- Carries a drone's two battery packs above its frame. They are changed after every few flights.
- The packs lie side by side, each 206 x 91 x 66 mm and 2.56 kg, on a 5 mm foam mat that is glued to this piece.
- From the middle of the pair: four posts with M3 threads stand 81 mm fore and aft and 52 mm to either side. They are 10 mm high, on a flat plate.
- Two 25 mm straps go right round packs and tray, 55 mm fore and aft of the middle. They need the gap underneath.
- Landing load: 3 g, or 151 N on all four posts.
- Every gram shortens the flight.
- Dry air, under a cover.
- 100 a year.

The packs need support at their outer edges and a light sheet between. I cut the tray from 1.5 mm 6061, 206 x 182 mm, the outline of the two packs together. The straps then run straight down the packs' sides and under the tray, with no step to chafe on. The corners are rounded to 10 mm.

Six windows take out 40% of the sheet: four of 52 x 52 mm under the packs and two of 76 x 30 mm along the middle. The tray weighs about 90 g, some 60 g less than a whole sheet. Bands at least 11 mm wide remain between the windows.

The four 3.4 mm holes lie in the broad strips at the two ends, 21 mm from the nearest window, where 38 N goes into each post. The straps pass between these posts and the middle, so they miss the screws.

Laser cutting needs no tool, which suits 100 a year. Tumbling takes the burr off the edges before anodising.

CAD program (CadQuery, mm):

```python
"""Battery tray."""

import cadquery as cq

CLEAR = {3: 3.4, 4: 4.5}
PACK = (206, 91, 66)
TRAY_T = 1.5


def windows(dx, dy, nx, ny, width, height):
    """A grid of cutters with rounded corners."""
    return (
        cq.Workplane("XY")
        .rarray(dx, dy, nx, ny)
        .rect(width, height)
        .extrude(TRAY_T)
        .edges("|Z")
        .fillet(8)
    )


thick = TRAY_T
d = CLEAR[3]

result = (
    cq.Workplane("XY")
    .rect(PACK[0], 2 * PACK[1])
    .extrude(thick)
    .edges("|Z")
    .fillet(10)
    .cut(windows(64, 2 * 52, 2, 2, 52, 52))
    .cut(windows(92, 1, 2, 1, 76, 30))
    .faces(">Z")
    .workplane(origin=(0, 0, thick))
    .rarray(162, 104, 2, 2)
    .hole(d)
)
```
